- Holds the battery of a 3 g aircraft under its body, and must peel off when the battery is moved for balance or replaced.
- Datum: the body rod's axis; z up.
- Above: a plastic sleeve 1.6 mm wide, its top at z 0.35, with edges rounded to 0.15 mm.
- Below: a pouch cell 3.2 mm thick, standing on edge. Its body runs from z -1.5 to -12.2, with shoulders rounded to 0.9 mm. A seam on top locates it sideways in the sleeve, and rubber cement, which peels off too, keeps it from sliding along.
- Wing strips on the sleeve's sides leave a gap 6 mm long.
- A receiver on foam tape is stuck over part of one face.
- Cell and receiver weigh about 1.2 g.
- Don't dent the pouch.
- Five a year, plus spares.

The seam already locates the cell sideways and the rubber cement keeps it from sliding along, so the tape only has to hold it up. A band over the sleeve and down both faces does that without a buckle or a hard edge against the pouch.

It is adhesive PET film 0.03 mm thick, which hardly stretches and weighs next to nothing. The strip is 5 mm wide and leaves 0.5 mm on each side in the 6 mm gap. It is cut and shaped over a dummy cell, so that it lies taut over the sleeve's edges and the cell's shoulders.

Both ends stop at z -6. Below the shoulders that gives 3.6 mm of flat contact on each face, or 36 mm² in all. The weight of 0.012 N loads it with 0.3 kPa, so there is ample grip for rough landings. The ends are still short enough to peel, but the foam tape covers about 3 mm of the width of one of them, so the receiver has to be peeled off first.

The part in OpenSCAD (millimetres):

```openscad
// Cell tape. Goes over the root sleeve and down both faces of the cell.

$fn = 96;

ROD_D = 0.7;
SLEEVE_W = 1.6;
SLEEVE_EDGE = 0.15;
ROOT_FLOOR = -0.7;
CELL_T = 3.2;
SEAM_W = 0.8;
CELL_EDGE = 0.9;
TAPE_W = 5;
TAPE_T = 0.03;
TAPE_DROP = 6;  // it ends under the receiver's foam
eps = 0.01;

// Centres of the rounded edges, as [y, z]
edge = [SLEEVE_W / 2 - SLEEVE_EDGE, ROD_D / 2 - SLEEVE_EDGE];
shoulder = [CELL_T / 2 - CELL_EDGE, ROOT_FLOOR - SEAM_W - CELL_EDGE];

// The outline taut over the sleeve's two edges and the cell's two shoulders, grown by a film's thickness.
module tape_folds(thickness, drop) {
    half_w = CELL_T / 2 + thickness;
    hull() {
        for (side = [-1, 1]) {
            translate([side * edge.x, edge.y])
                circle(r = SLEEVE_EDGE + thickness);
            translate([side * shoulder.x, shoulder.y])
                circle(r = CELL_EDGE + thickness);
        }
        translate([-half_w, -drop])
            square([2 * half_w, drop + shoulder.y]);
    }
}

module section() {
    difference() {
        tape_folds(TAPE_T, TAPE_DROP);
        tape_folds(0, TAPE_DROP + eps);
    }
}

rotate([90, 0, 90])
    linear_extrude(height = TAPE_W, center = true)
        section();
```
